- Turns a small motor's rotation into the pull that bends one digit of a bionic hand.
- Datum: its axis, with z = 0 where the upper bearing meets the gear room; z toward the nut.
- Bearings: two angular-contact, 3 × 8 × 3 mm, at z 0 to 3 and z −2.9 to −5.9. The upper one is fixed in the housing first.
- Pinion: 22 teeth, module 0.4, axis 9.6 mm away, teeth from z −0.2 to −2.7.
- Nut: 7 mm of thread, cut to suit the screw; its lower end travels from z 14.7 down to 4.9.
- A rod's end comes down to z 21.3 inside the nut.
- Speed 20 turns a second; the travel may take 0.9 s.
- Pull 470 N and torque 116 N mm at stall. The load mustn't turn the screw back when power is off.
- Greased; 720 a year.

The travel is 9.8 mm in 0.9 s at 20 turns a second, so the lead must be at least 0.54 mm. M3 has 0.5 mm and is too slow. No. 4-40 UNC has 0.635 mm, and its lead angle of 4.8° stays under a greased thread's friction angle of about 6.6°, so it locks.

Its 2.845 mm crest also slips through the fixed bearing's 3 mm bore. That lets the wheel, 26 teeth and 11.2 mm across, be cut on the same piece: the screw goes in from the wheel's end. A 4.2 mm hub between the bearings gives each inner ring its shoulder.

The core is 2.07 mm thick, so 470 N make 470 / 3.35 = 140 MPa. Heat-treated 42CrMo4 has plenty in hand for the torque on top. The screw is turned and threaded, the wheel hobbed, and the whole blackened. The thread ends at z 20.8, short of the rod.

The part in build123d (millimetres):

```python
"""Lead screw. The screw, with its wheel cut on it.

Here z = 0 is the digit's pivot, so the brief's z = 0 lies at z = -40.8; both point toward the nut.
"""

import math
from build123d import *

PZ = (0, 0, 1)
MODULE = 0.4
WHEEL_TEETH = 26
GEAR_W = 2.5
BACKLASH = 0.04
SCREW_D = 2.845
STEM_END = -37
HOUSING_T = 3.8
GEAR_ROOM = 2.9
BEARING_BORE = 3
BEARING_W = 3
HUB_D = 4.2
HOUSING_END = STEM_END - HOUSING_T
GEAR_TOP = HOUSING_END - (GEAR_ROOM - GEAR_W) / 2
SCREW_TOP, THREAD_END = -20, -37.6  # the thread runs over 2.5 pitches past the nut's lowest place


def outline(points):
    """A sketch through (u, v) or (u, v, corner radius)."""
    with BuildSketch() as sketch:
        with BuildLine():
            Polyline(*[p[:2] for p in points], close=True)
        make_face()
        for u, v, radius in (p for p in points if p[2:] and p[2]):
            fillet(sketch.vertices().sort_by_distance((u, v, 0))[0], radius)
    return sketch.sketch


def tall(sketch, z0, z1, mode=Mode.ADD):
    """Extrudes an (x, y) sketch from z0 to z1."""
    extrude(Plane.XY.offset(z0) * sketch, z1 - z0, dir=PZ, mode=mode)


def turned(profile, mode=Mode.ADD):
    """Revolves (radius, z) points about z."""
    revolve(Plane.XZ * outline(profile), Axis.Z, mode=mode)


def turn(point, angle):
    c, s = math.cos(math.radians(angle)), math.sin(math.radians(angle))
    return point[0] * c - point[1] * s, point[0] * s + point[1] * c


def gear_sketch(teeth):
    """Involute teeth, 20 degrees, the first on +x."""
    pitch = MODULE * teeth / 2
    base, tip, root = pitch * math.cos(math.radians(20)), pitch + MODULE, pitch - 1.25 * MODULE
    roll = lambda r: math.tan(a := math.acos(min(base / r, 1))) - a
    half = lambda r: math.degrees((math.pi * MODULE / 2 - BACKLASH) / 2 / pitch + roll(pitch) - roll(r))
    radii = (base, pitch, tip)
    with BuildSketch() as sketch:
        with BuildLine():
            for k in range(teeth):
                at = 360 * k / teeth
                for way in (-1, 1):
                    ThreePointArc(*[turn((r, 0), at + way * half(r)) for r in radii])
                    Line(turn((root, 0), at + way * half(base)), turn((base, 0), at + way * half(base)))
                RadiusArc(turn((tip, 0), at - half(tip)), turn((tip, 0), at + half(tip)), -tip)
                RadiusArc(turn((root, 0), at + half(base)), turn((root, 0), at + 360 / teeth - half(base)), -root)
        make_face()
    return sketch.sketch


JOURNAL_LOW, JOURNAL_TOP = HOUSING_END - GEAR_ROOM, HOUSING_END
LEAD_SCREW_PROFILE = [(0, JOURNAL_LOW - BEARING_W), (BEARING_BORE / 2 - 0.3, JOURNAL_LOW - BEARING_W), (BEARING_BORE / 2, JOURNAL_LOW - BEARING_W + 0.3), (BEARING_BORE / 2, JOURNAL_LOW),
                      (HUB_D / 2, JOURNAL_LOW), (HUB_D / 2, JOURNAL_TOP), (BEARING_BORE / 2, JOURNAL_TOP), (BEARING_BORE / 2, THREAD_END - 0.6), (SCREW_D / 2, THREAD_END - 0.3),
                      (SCREW_D / 2, SCREW_TOP - 0.4), (SCREW_D / 2 - 0.4, SCREW_TOP), (0, SCREW_TOP)]

with BuildPart() as part:
    turned(LEAD_SCREW_PROFILE)
    tall(gear_sketch(WHEEL_TEETH), GEAR_TOP - GEAR_W, GEAR_TOP)

result = part.part
```
